At its head end a garden lounger stands on two wheels, each hung from a leg under a side rail 25 mm thick and 76 mm deep. From the rail's underside, the M8 axle is 158 mm down and the floor 259; a 28 mm round bar on the axle's line ties the two legs together, and the wheel puts up to 750 N upward on the axle 15.5 mm outside the rail's outer face, with its tyre only 4.5 mm from that face. A rack 20 mm thick covers the rail's inner face above the leg, which the buyer must be able to fit from below after the rack is on. 10,000 a year, for both sides, used in rain and sun.

The leg has to rise behind the rack, so its top is a lap let into the rail: 40 mm tall, 78 mm wide and half of the 23 mm thickness. With the outer faces flush, the leg's inner face lies 2 mm behind the rail's, which hides the tee nuts' flanges. Two bolts 30 mm apart hold it, and the rail sits on the shoulder.

The wheel's offset bends the lap: 750 N × 33 mm over 1,370 mm³, net of the two 8 mm holes, is about 18 MPa, which acacia carries easily.

The tie bar enters a round pocket 28.6 mm across and 8 mm deep, with a 9 mm hole through for the axle bolt. The leg ends 42 mm below the axle, 59 mm clear of the floor. It is routed from both faces, and its symmetrical outline lets one part serve both sides.

CAD program (CadQuery, mm):

```python
"""Head leg."""

import cadquery as cq

SEAT_H = 335
EASE = 3  # radius of the eased edges
CORNER = 4
SOCKET_GAP = 0.3
RAIL_H = 76
LEG_T, LEG_W = 23, 78  # thinner than the rail, so that a leg and its nuts slide in behind the rack
LEG_H = SEAT_H - RAIL_H
HEAD_LEG_H = 200
LAP_H, LAP_T, LAP_R = 40, LEG_T / 2, 8
LEG_BOLT_DX, LEG_BOLT_UP = (-15, 15), 11
M8_HOLE = 9
TEE_NUT_HOLE = 8
AXLE_BAR_D = 28
SOCKET = 8  # depth in the leg
TYRE_D = 202
AXLE_Z = TYRE_D / 2

AXLE_AT = (0, AXLE_Z - LEG_H)

# A board with rounded corners, with the edges of both faces eased.
leg = (
    cq.Workplane("XY")
    .box(LEG_W, HEAD_LEG_H + LAP_H, LEG_T)
    .translate((0, (LAP_H - HEAD_LEG_H) / 2, 0))
    .edges("|Z and >Y")
    .fillet(LAP_R)
    .edges("|Z and <Y")
    .fillet(CORNER)
    .faces("|Z")
    .edges()
    .fillet(EASE)
)

# The outer half is cut away at the top, so that the rail sits on a shoulder.
lap = (
    cq.Workplane("XY", origin=(0, 0, -LAP_T))
    .box(2 * LEG_W, 2 * LAP_H, LAP_T, centered=(True, False, False))
)
leg = leg.cut(lap)

leg = (
    leg.faces(">Z")
    .workplane(origin=(0, 0, 0))
    .pushPoints([(dx, LEG_BOLT_UP) for dx in LEG_BOLT_DX])
    .hole(TEE_NUT_HOLE)
)

leg = (
    leg.faces(">Z")
    .workplane(origin=(0, 0, 0))
    .pushPoints([AXLE_AT])
    .cboreHole(M8_HOLE, AXLE_BAR_D + 2 * SOCKET_GAP, SOCKET)
)

result = leg
```
